Up to two loaded incubator shakers stand on top of a third. The lowest one's thin sheet cabinet shouldn't carry them, so it has an upright in each corner. A fifth upright backs the right-hand door stay.

- Corner uprights stand on the cabinet's foot flange and end under a steel bar 32 mm wide; the gap is 545 mm.
- Room beside the chamber: at least 45 mm between side wall and insulation.
- The foot flange reaches 40 mm in from the outside of the side wall; the bar's centre line is 22 mm in.
- Corner load: 1 kN each, a quarter of 4 kN.
- The fifth stands against the back of the front sheet, with 557 mm of height free. The stay pulls it forward with 740 N, 182 mm above its lower end.
- All five should be one part: 2,000 a year.
- The cabinet is powder-coated and oven-cured after assembly.

One piece has to serve as a column in four places and as a beam in the fifth. Square tube is equally stiff both ways, so I use 32 × 32 × 2 mm in S235, sawn to the 545 mm gap and welded in. It is as wide as the bar above, and its inner face lands 38 mm in, still on the 40 mm flange.

As a column it has plenty in hand: 1,000 N over 218 mm² at its weakest section is 4.6 MPa.

The fifth post decides the section. Taken as held only at its ends, it bends with 740 × 182 × 363 / 545 = 90 N·m. Over a section modulus of 2,100 mm³ that makes 43 MPa, against a yield of 235.

Welding closes both ends of a corner post, so a 6 mm hole halfway up one wall lets the air out during welding and curing.

The model, in CadQuery:

```python
"""Post, drawn lying down: its length runs along X, with the origin at its middle. In the cabinet +X points up."""

import cadquery as cq

DECK_Z = 140
TOP_Z = 700
SHELL_T = 1.5
POST = 32
POST_T = 2
BAR_T = 12
BAR_Z = TOP_Z - SHELL_T - BAR_T


def box_section(w, h, wall, length, r):
    outer = cq.Workplane("XY").box(length, w, h).edges("|X").fillet(r)
    inner = (
        cq.Workplane("XY")
        .box(length, w - 2 * wall, h - 2 * wall)
        .edges("|X")
        .fillet(r - wall)
    )
    return outer.cut(inner)


post = box_section(POST, POST, POST_T, BAR_Z - DECK_Z - SHELL_T, 2 * POST_T)
post = post.cut(cq.Workplane("XZ").circle(6 / 2).extrude(-POST))  # vent

result = post
```
